Inside a cuvette port, stray light must be kept off the part of the cuvette that stands out of its socket. This part hangs under the port's hinged lid and covers that end when the lid is shut.

Take the cuvette's axis as origin, x right, y to the rear, z up from the well's floor, in mm. The cuvette is 12.5 square and its top is at z = 16. A collar 21 square and 2 high surrounds it on the floor.

The lid's underside is a cylinder of radius 223 about an axis along x. It passes z = 24.6 over the origin, where it rises 22.5° to the rear. A rib of the lid stands at x = 14. The lid turns about y = 56.7, z = 45.4, and the cuvette stays in place meanwhile.

There is no load beyond handling. The port is wiped with 70% ethanol. Quantity: 1,000 a year.

The part is a cup turned upside down. Its 1.5 mm roof follows the lid's underside, which gives it a full face to be glued to, and stays at least 4 mm above the cuvette.

The mouth is level, 4 mm above the well's floor. The collar fills the lower 2 mm of that gap, so little light enters straight from the side.

The swing sets the length. The cup is about 26 mm wide but 33.5 mm long up the slope, with most of the extra length behind the cuvette. Its rear lower edge turns at 55 mm from the hinge. The cuvette's top rear corner lies √(50.5² + 29.4²) = 58 mm from it, so the edge passes with 3 mm to spare. At the right, the half width of 13.25 mm clears the lid's rib.

Black ABS V0 absorbs light that gets in. It is injection moulded with 1° of draft and parted at the mouth, so no slide is needed.

CAD program (CadQuery, mm):

```python
"""Shroud, drawn in the axes of the console, the slope that the lid lies on.

y runs up the slope, 20° from level, and z square out of it.
The cuvette's axis meets the well's floor at (376, 50.2, -18.8).
SEAM, BROW_Z, LINER_Z and CUVETTE_AT are in the level axes of the case.
"""

import math
import cadquery as cq

DRAFT = 2
SEAM = 72.5
SLOPE = 20
BROW_Z = 170.5
CONSOLE = cq.Location((0, (BROW_Z - SEAM) * math.tan(math.radians(DRAFT)), BROW_Z), (1, 0, 0), SLOPE)
SKIN, CROWN, CROWN_V = 2.5, 7, (12.5, 124)
LINER_Z = 167.5
CUVETTE_AT = (376, 57)

SHROUD_MOUTH = cq.Plane(CONSOLE.inverse * cq.Location((CUVETTE_AT[0], 0, LINER_Z + 6.5)))


def mid(span):
    return sum(span) / 2


def crowned(inset):
    """A drum with the console's crown on it."""
    half = (CROWN_V[1] - CROWN_V[0]) / 2
    radius = (half**2 + CROWN**2) / (2 * CROWN)
    return (
        cq.Workplane("YZ", origin=(CUVETTE_AT[0], mid(CROWN_V), CROWN - radius))
        .circle(radius - inset)
        .extrude(30, both=True)
    )


def shroud_body(inset):
    y = (38.5, 72)
    outline = (
        cq.Sketch()
        .rect(26.5 - 2 * inset, y[1] - y[0] - 2 * inset)
        .vertices()
        .fillet(5 - inset)
    )
    return (
        cq.Workplane("XY", origin=(CUVETTE_AT[0], mid(y), -26))
        .placeSketch(outline)
        .extrude(CROWN + 26, taper=1)
        .intersect(crowned(SKIN + inset))
    )


def shroud_room():
    return shroud_body(1.5).faces(">Z").edges().fillet(0.75)


above_mouth = cq.Workplane(SHROUD_MOUTH).rect(100, 200).extrude(100)

result = shroud_body(0).cut(shroud_room()).intersect(above_mouth)
```
